- Seals the clear lid of a dirty-water tank, which works under up to 0.13 bar of vacuum and is opened daily by hand.
- Seat: flat, 240 × 296 mm with 100 mm corners, round a 200 mm opening. It is moulded, and strays by up to 0.8 mm from flat.
- A basket hangs in the opening, with up to 2 mm of play to a side; its rim, 212 mm across and 1 mm thick, lies on the seat.
- Two M8 studs pass through, 128 mm to each side of the centre along the seat's length. They are fixed in two hand knobs, screw into threads in the seat, and come out with the knobs each time the lid is opened. The knobs give about 400 N together.
- The lid is as large as the seat, and flat.
- Dirty water, detergent, daily squeezing.
- 200 a year, plus spares.

The seat's 0.8 mm of error decides the material: two hand knobs can't press solid rubber into it. Soft closed-cell EPDM sponge, 8 mm thick, gives 2.8 mm under the knobs' 400 N, 35% of its thickness. That is over three times the error, and closed cells don't soak up water. In use the vacuum helps: 0.013 × π × 107² = 470 N more on the lid.

The ring is 13 mm wide, from 214 to 240 mm. Its bore clears the rim of a centred basket by 1 mm all round. The basket has up to 2 mm of play, so its rim can lie 1 to 2 mm under the sponge at one side. The sponge takes that: the rim is 1 mm thick, the squeeze is 2.8 mm, and at least 11 mm of the ring's width still lies on the seat.

An ear at each side, 28 mm wide, goes over a stud through a 9 mm hole. The studs hold the ring in line while the lid is on, but they leave with the knobs: as drawn, nothing holds the ring while the lid is off. So the sponge must be ordered with an adhesive back and the ring stuck under the lid, its holes in line with the lid's. Ears and ring blend with 6 mm radii, where sponge would tear first.

It is one flat outline, so a steel-rule die cuts it from sheet in one stroke.

CAD program (CadQuery, mm):

```python
"""Tank gasket. A ring of soft closed-cell EPDM sponge, with an ear for each stud. About 400 N squeeze it by 2.8 mm; the moulded seat strays by 0.8."""

import cadquery as cq

SIDES = (-1, 1)  # the two studs, along y
MOUTH_D = 200
LID_KNOB_Y = 128
GASKET = 8
COVER = (MOUTH_D + 40, 2 * LID_KNOB_Y + 40, 100)

LID_STUDS = [(0, s * LID_KNOB_Y) for s in SIDES]

ears = cq.Workplane("XY").slot2D(2 * LID_KNOB_Y + 28, 28, 90).extrude(GASKET)

gasket = (
    cq.Workplane("XY")
    .circle(COVER[0] / 2)
    .extrude(GASKET)
    .union(ears)
    .edges("|Z")
    .filter(lambda e: MOUTH_D / 2 < abs(e.Center().y) < LID_KNOB_Y - 1)
    .fillet(6)
    .faces(">Z")
    .workplane(origin=(0, 0, 0))
    .hole(MOUTH_D + 14)
    .pushPoints(LID_STUDS)
    .hole(9)
)

result = gasket
```
